The idle end of a welding positioner turns in a flange bearing, and its shaft carries up to 500 A of weld current. None may reach the column through the bearing. Design what goes between them.

Datum: the column boss's front face, on the axis. The boss has a bore of 125 mm, of which the first 15 mm is yours. The bearing's flange is 195 mm across, with a spigot of 135 mm diameter, 12 mm long, on its back. Four M16 screws on a 160 mm circle, in insulating sleeves of 18.6 mm and with insulating washers under their heads, pull it to the boss with 45 kN each. The shaft is 60 mm.

The bearing must be centred on the boss's bore and carries 4.6 kN across the axis, always downward. Dust and warmth are normal. 150 a year.

The bearing's spigot is larger than the boss's bore, so the piece has to step from one to the other as well as insulate. I turn it from phenolic laminate plate, which insulates and stands up to clamping.

On the front a 135 mm recess, 12.5 mm deep, takes the 12 mm spigot with 0.5 mm to spare, so the flange seats and not the spigot's end. Leaving 3.5 mm of floor behind it makes the body 16 mm thick. On the back a spigot of 124.9 mm, 10 mm long, centres it in the boss.

The thin floor needn't carry the bearing. Four screws clamp with 180 kN, and even at a friction of 0.1 that holds 18 kN against 4.6. On the rim the pressure is about 12 MPa.

The 100 mm bore leaves 20 mm of air round the shaft. The screw holes are 19 mm, to pass the sleeves.

The part in OpenSCAD (millimetres):

```openscad
// Bearing insulator. Centres the bearing on the boss, whose face lies on z = 0, and keeps the weld current out of its balls.

$fn = 192;

LEAD_IN = 0.5;
BOSS_PLAY = 0.1;
BEARING_D = 195;
BEARING_PCD = 160;
BEARING_HOLE = 19;
BEARING_SPIGOT = 135;
BEARING_SPIGOT_L = 12;
TAIL_BOSS_BORE = 125;  // the boss's bore
TAIL_PILOT_L = 10;     // how far the spigot reaches into it
BEARING_INSULATOR_T = 16;
BEARING_INSULATOR_BORE = 100;
eps = 0.01;

TAIL_PILOT = TAIL_BOSS_BORE - BOSS_PLAY;
TAIL_PILOT_CHAMFER = 1;
BEARING_RECESS_Z = BEARING_SPIGOT_L + 0.5 - BEARING_INSULATOR_T;

// Evenly spaced places that straddle the centre lines.
module bolt_circle(pcd, count) {
    for (k = [0 : count - 1])
        rotate(360 * (k + 0.5) / count)
            translate([pcd / 2, 0, 0])
                children();
}

// The face that is revolved about z.
module half_section() {
    polygon([
        // rim
        [BEARING_D / 2 - LEAD_IN, -BEARING_INSULATOR_T],
        [BEARING_D / 2, -BEARING_INSULATOR_T + LEAD_IN],
        [BEARING_D / 2, 0],
        // spigot
        [TAIL_PILOT / 2, 0],
        [TAIL_PILOT / 2, TAIL_PILOT_L - TAIL_PILOT_CHAMFER],
        [TAIL_PILOT / 2 - TAIL_PILOT_CHAMFER, TAIL_PILOT_L],
        // bore and recess
        [BEARING_INSULATOR_BORE / 2, TAIL_PILOT_L],
        [BEARING_INSULATOR_BORE / 2, BEARING_RECESS_Z],
        [BEARING_SPIGOT / 2, BEARING_RECESS_Z],
        [BEARING_SPIGOT / 2, -BEARING_INSULATOR_T + LEAD_IN],
        [BEARING_SPIGOT / 2 + LEAD_IN, -BEARING_INSULATOR_T]
    ]);
}

difference() {
    rotate_extrude()
        half_section();
    bolt_circle(BEARING_PCD, 4)
        translate([0, 0, -BEARING_INSULATOR_T - eps])
            cylinder(d = BEARING_HOLE, h = BEARING_INSULATOR_T + 2 * eps);
}
```
